A small air cylinder closes each finger of a robot hand. Please design the link that passes its pull to the finger.

The link joins two parallel 2.5 mm pins, 8 mm apart. The first sits in the piston rod's fork: the slot is 1.72 mm wide, and its floor lies 3 mm behind the pin. The second crosses an open gap of 11.2 mm in the finger, so only the fork guides the link sideways. Both pins are fixed in their own pieces. At each stroke the link tilts against the rod, up to 11 degrees one way and 6 the other, while the finger turns 80 degrees.

The pull is at most 72 N. The hand is bare, touched by visitors and not oiled regularly. Thirty a year.

A flat strip with two holes does this job. I cut it from 1.52 mm stainless sheet, which leaves 0.1 mm on each side in the fork: enough to swing freely, too little to tilt far. Stainless stays clean on a bare hand without plating that would wear off in the joints.

The ends are rounded to 2.5 mm about each pin, so they pass the slot's floor with 0.5 mm to spare. Overall the link is 13 x 5 mm. Beside a hole, (5 - 2.6) x 1.52 = 3.6 mm² remains, and 72 N stresses it to 20 MPa.

The laser cuts the outline. The holes are finished to 2.6 mm afterwards, because a cut edge is too rough for a pin to turn on. Tumbling takes off the burrs.

CAD program (CadQuery, mm):

```python
"""Finger link."""

import cadquery as cq

FINGER_PIN = 2.5
FINGER_LINK, FINGER_LINK_T = 8, 1.52


def make_finger_link():
    return (
        cq.Workplane("XY")
        .center(FINGER_LINK / 2, 0)
        .slot2D(FINGER_LINK + 5, 5)
        .rarray(FINGER_LINK, 1, 2, 1)
        .circle((FINGER_PIN + 0.1) / 2)
        .extrude(FINGER_LINK_T)
    )


result = make_finger_link()
```
